- Hangs from a swivel arm and carries a machine's control console and keyboard tray. The leads run down inside it.
- Datum: its own vertical axis, heights from the floor.
- Swivel arm: 100 wide with a rounded end, underside at 1,922, with a 60 mm opening for leads on the axis.
- Console: two 12 mm brackets with undersides at 1,250 and 1,690 grip the column. The console's back is 65 mm in front of the axis.
- Tray: a 10 mm plate from 1,008 to 1,018 surrounds the column.
- Leads leave forward at 1,036 to the keyboard and at 1,450 to the console, each through a grommet for a 30 mm hole.
- Load: about 55 kg of console and tray, centred 280 mm in front of the axis, and 300 N from an operator's arms 655 mm in front.
- 60 a year, powder coated after welding.

Leads must pass inside and brackets must fit outside, so a round tube is the natural form. At 100 mm diameter it matches the swivel arm's rounded end, and its 92 mm bore clears the arm's 60 mm opening.

It runs from 990 to 1,922, which is 932 mm, and so reaches 18 mm below the tray plate for welding.

Console, tray and the operator's arms bend it with 55 x 9.81 x 0.28 + 300 x 0.655 = 348 N m. With a 4 mm wall that is about 17 MPa at the section weakened by a lead hole.

I saw it from S235 tube and drill two 30 mm holes through the front wall only, at 1,036 and 1,450.

The part in CadQuery (millimetres):

```python
"""Console column."""

import cadquery as cq

COLUMN_D = 100
COLUMN_Z = (990, 1922)
TRAY_Z = 1020
CONSOLE_PORT_Z = 1450
TRAY_PORT_Z = TRAY_Z + 16
CONSOLE_PORT_D = 30

column = (
    cq.Workplane("XY", origin=(0, 0, COLUMN_Z[0]))
    .circle(COLUMN_D / 2)
    .circle((COLUMN_D - 8) / 2)
    .extrude(COLUMN_Z[1] - COLUMN_Z[0])
)

ports = (
    cq.Workplane("XZ", origin=(0, -COLUMN_D / 2, 0))
    .pushPoints([(0, TRAY_PORT_Z), (0, CONSOLE_PORT_Z)])
    .circle(CONSOLE_PORT_D / 2)
    .extrude(-12)
)

result = column.cut(ports)
```
